This part carries a van's handbrake lever on the floor. Datum: x forward, y up from the floor, z sideways from the face on which the toothed sector lies.

- M8 floor bolts at (x, z) = (19.5, 27.5) and (-56.5, 27.5) on y = 0, and (-91.5, -18) on y = -9.
- Pivot hub, 18 mm, along z at (x, y) = (-64, 84); its 24 mm collar seats on the +z side.
- Sector on the -z side: 6 mm rivets at (-21.3, 73.4) and (-24.5, 103.3).
- Cable abutment: its shelf pushes up at y = 11.5 around x = -16; its strap lies on the +z face at y = 46 to 53.
- Buffer neck, 8 mm, at (19.0, 69.7).
- Switch: M3 screw at (-88.9, 33.0), 3 mm wide peg at (-95.8, 47.2).
- The pawl comes down to y = 72 between x = -10 and 9; nothing may stand beside it.
- Loads: 2,300 N up at the abutment, 1,900 N down and 39 Nm of twist at the hub.
- Salt and wet; 120,000 a year.

Everything hangs on one plane, so I use one flat web with three feet, pressed from 3.42 mm S355. That steel welds to hub and abutment and needs no heat treatment. Zinc plating follows welding.

Two feet bend towards +z and the rear one towards -z, 9 mm lower, to meet the bolts. The inside bend radius is 5.2 mm, 1.5 times the thickness. A conical bead runs through the rear bend and stiffens it. The front bead starts at y = 13, above its bend, which ends at y = 8.6: it stiffens only the web, and the front bend has nothing but its own 3.42 mm. The front hole is round, 9 mm, and locates the bracket; the other two are slots 12 and 13 mm long, which take up the floor's tolerance.

A sill closes the foot of the window, so the abutment bears on it and can be welded along it. The 30 x 19 mm window above saves 15 g. The top edge drops to y = 71.5 under the pawl, which therefore never passes beside the web. One web saves mass, but gives under a sideways shove on the lever.

CAD program (FreeCAD, mm):

```python
"""Bracket."""

import math

import FreeCAD as App
import Part
from FreeCAD import Vector

PLATE = 3.42
FLOOR_HOLE = 9  # ISO 273 clearance for the M8 floor bolts
MIDDLE_FOOT = (-68.5, -43, -56.5, 12)  # from x, to x, the hole's x and length
FRONT_FOOT = (7.5, 33.5, 19.5, FLOOR_HOLE)
REAR_FOOT = (-108.5, -78.5, -91.5, 13)
FOOT_BEND, FOOT_HIGH, FOOT_HOLE_Z, FOOT_CORNER = 5.2, 37.5, 27.5, 9
REAR_SOLE, REAR_BEND, REAR_DEEP, REAR_HOLE_Z = -9, FOOT_BEND, 28, -18
RIBS = [(-92.5, -0.5), (20.5, 20)]
RIB_R, RIB_TIP_R, RIB_LONG, RIB_SUNK = 7.5, 3.9, 29.5, -0.6
WINDOW_W, WINDOW_TOP = 30, 41
SILL_Y, SILL_TOP = 11.5, 22  # a sill closes the window's foot, and the abutment is welded all along it
PAWL_ROOM_Y = 71.5  # the web is cut down to here, so that the pawl never has to pass beside it
PIVOT = (-64, 84)
POSE = 29  # the grip's angle to the floor
CLICK = 3
CLICKS_ON = 7
REST = POSE - CLICKS_ON * CLICK
ARM_REAR = -17.5
ARM_NOSE = 198
BELLY, CHIN = (50, -28), (ARM_NOSE, 19)  # ends of the lever's straight lower edge
HUB_D = 18
PLAY = 0.2
CABLE_R = 48
RIVET_D = 6
RIVET_R, RIVET_ANGLES = 44, (-14, 26)
BUFFER_D = 14
BUFFER_NECK = 8
BUFFER_ALONG = 0.19  # the buffer's place along the lever's lower edge
STRIP, STRIP_BEND = 1.21, 0.8  # the switch's sheet, and the radius inside its bends
SCREW_AT = (-5.5, -7.5)
LUG_W = 7
SCREW_D = 3
PEG_Y = 7.5
PEG_HOLE = 3.7
PLUNGER_Y = -39.5
PLUNGER_HEAD = (6, 7)
PLUNGER_TRAVEL, PLUNGER_PRESSED = 2.5, 1  # it closes 1.6 degrees up, and never bottoms
CABLE_X = PIVOT[0] + CABLE_R


def on_bracket(angle, x, y, pivot=PIVOT):
    """Where a point of the lever lies on the bracket when the lever stands at that angle."""
    c, s = math.cos(math.radians(angle)), math.sin(math.radians(angle))
    return pivot[0] + x * c - y * s, pivot[1] + x * s + y * c


SWITCH = on_bracket(REST, ARM_REAR + PLUNGER_PRESSED - PLUNGER_HEAD[0] - PLUNGER_TRAVEL - STRIP, PLUNGER_Y)
EDGE = Vector(*CHIN) - Vector(*BELLY)
BUFFER = Vector(*BELLY) + EDGE * BUFFER_ALONG + Vector(EDGE).normalize().cross(Vector(0, 0, 1)) * (BUFFER_D / 2)
BUFFER_AT = on_bracket(REST, BUFFER.x, BUFFER.y)
PEG_X = SCREW_AT[0] - LUG_W / 2 - STRIP_BEND - STRIP / 2
SCREW_HOLE, PEG_AT = (on_bracket(REST, *p, pivot=SWITCH) for p in (SCREW_AT, (PEG_X, PEG_Y)))
RIVETS = [on_bracket(a, RIVET_R, 0) for a in RIVET_ANGLES]
WEB_HOLES = [(PIVOT, HUB_D + 0.1), (BUFFER_AT, BUFFER_NECK), (PEG_AT, PEG_HOLE), *((at, RIVET_D + PLAY) for at in RIVETS)]
FOOT_ROOT, REAR_ROOT = FOOT_BEND + PLATE, REAR_SOLE + REAR_BEND + PLATE
WEB = [(REAR_FOOT[0], REAR_ROOT), (REAR_FOOT[1], REAR_ROOT), (REAR_FOOT[1], 17, 4.5), (MIDDLE_FOOT[0], 17, 4.5), (MIDDLE_FOOT[0], FOOT_ROOT),
       (MIDDLE_FOOT[1], FOOT_ROOT), (MIDDLE_FOOT[1], 19, 2.9), (-35, 19, 6), (CABLE_X - WINDOW_W / 2, SILL_Y, 1.5), (3.8, SILL_Y, 1.5),
       (3.8, 19, 1.6), (FRONT_FOOT[0], 19, 1.6), (FRONT_FOOT[0], FOOT_ROOT), (45.5, FOOT_ROOT, 2.5), (45.5, 14.5, 2.5), (36.5, 14.5, 2),
       (36.5, 66, 12), (26, 78, 8), (14, 78, 3), (9, PAWL_ROOM_Y, 5), (-10, PAWL_ROOM_Y, 10), (-10, 101, 25), (-23, 117, 8), (-82, 102, 15),
       (-112, 56, 20), (-114.5, 21, 4), (REAR_FOOT[0], 15, 1.5), (REAR_FOOT[0], 11.5, 1.5), (-116, 11.5, 3), (-116, 3, 3), (REAR_FOOT[0], 3, 1.5)]
WINDOW = [(CABLE_X + side * WINDOW_W / 2, y, r) for side, y, r in ((-1, SILL_TOP, 6), (1, SILL_TOP, 3), (1, WINDOW_TOP, 3), (-1, WINDOW_TOP, 3))]

ORIGIN = Vector(0, 0, 0)
X_AXIS, Y_AXIS = Vector(1, 0, 0), Vector(0, 1, 0)


def profile(corners):
    """A face in the XY plane from corners (x, y) or (x, y, radius)."""
    points = [Vector(*c[:2]) for c in corners]
    edges = []
    for i, corner in enumerate(corners):
        start = end = at = points[i]
        if len(corner) > 2:
            r = corner[2]
            back = (points[i - 1] - at).normalize()
            ahead = (points[(i + 1) % len(points)] - at).normalize()
            half = back.getAngle(ahead) / 2
            start = at + back * (r / math.tan(half))
            middle = at + (back + ahead).normalize() * (r / math.sin(half) - r)
            end = at + ahead * (r / math.tan(half))
        if i:
            edges.append(Part.LineSegment(last, start).toShape())
        else:
            first = start
        if len(corner) > 2:
            edges.append(Part.Arc(start, middle, end).toShape())
        last = end
    edges.append(Part.LineSegment(last, first).toShape())
    return Part.Face(Part.Wire(edges))


def rib(at, less=0):
    """The bead of a leg: a cone with a round end."""
    r = RIB_R - less
    corners = [(0, -r), (r + 0.9, -r, r - 0.1), (RIB_TIP_R - less, RIB_LONG), (0, RIB_LONG)]
    bead = profile(corners).revolve(ORIGIN, Y_AXIS, 360)
    return bead.rotated(ORIGIN, Y_AXIS, 90).translated(Vector(*at, RIB_SUNK))


def slot(x, y, length, width):
    """A face in the XY plane with round ends, long in x."""
    r, half = width / 2, (length - width) / 2
    a, b = Vector(x - half, y - r), Vector(x + half, y - r)
    c, d = Vector(x + half, y + r), Vector(x - half, y + r)
    edges = [
        Part.LineSegment(a, b),
        Part.Arc(b, Vector(x + half + r, y), c),
        Part.LineSegment(c, d),
        Part.Arc(d, Vector(x - half - r, y), a),
    ]
    return Part.Face(Part.Wire([e.toShape() for e in edges]))


def foot_plate(foot, sole, root, end, hole_z):
    """A foot from the end of its bend to its tip."""
    x0, x1, hole_x, hole_long = foot
    through = Vector(0, 0, -PLATE)
    plate = profile([(x0, root), (x1, root), (x1, end, FOOT_CORNER), (x0, end, FOOT_CORNER)]).extrude(through)
    if hole_long > FLOOR_HOLE:
        hole = slot(hole_x, hole_z, hole_long, FLOOR_HOLE).extrude(through)
    else:
        hole = Part.makeCylinder(FLOOR_HOLE / 2, PLATE, Vector(hole_x, hole_z, -PLATE))
    return plate.cut(hole).rotated(ORIGIN, X_AXIS, 90).translated(Vector(0, sole, 0))


short = (0, FOOT_ROOT, FOOT_ROOT, FOOT_HIGH, FOOT_HOLE_Z)
rear = (REAR_SOLE, REAR_ROOT, -REAR_BEND, -REAR_DEEP, REAR_HOLE_Z)

bracket = profile(WEB).extrude(Vector(0, 0, PLATE))
for at, d in [*WEB_HOLES, (SCREW_HOLE, SCREW_D)]:
    bracket = bracket.cut(Part.makeCylinder(d / 2, PLATE, Vector(*at)))
bracket = bracket.cut(profile(WINDOW).extrude(Vector(0, 0, PLATE)))

for foot, sole, root, centre, end, hole_z in ((MIDDLE_FOOT, *short), (FRONT_FOOT, *short), (REAR_FOOT, *rear)):
    section = profile([(foot[0], 0), (foot[1], 0), (foot[1], PLATE), (foot[0], PLATE)])
    section = section.rotated(ORIGIN, X_AXIS, 90).translated(Vector(0, root, 0))
    bend = section.revolve(Vector(0, root, centre), Vector(-centre, 0, 0), 90)
    bracket = bracket.fuse(bend).fuse(foot_plate(foot, sole, centre, end, hole_z))
bracket = bracket.removeSplitter()

# the beads stand out only from the middle of the plate
inside = profile(
    [(REAR_SOLE + PLATE / 2, PLATE / 2, REAR_BEND + PLATE / 2), (60, PLATE / 2), (60, -20), (REAR_SOLE + PLATE / 2, -20)]
).extrude(Vector(0, 0, 240))
# x, y and z turn into y, z and x
inside = inside.translated(Vector(0, 0, -120)).rotated(ORIGIN, Vector(1, 1, 1), 120)
for at in RIBS:
    bracket = bracket.fuse(rib(at).cut(inside)).cut(rib(at, PLATE))

result = bracket.removeSplitter()
Part.show(result)
```
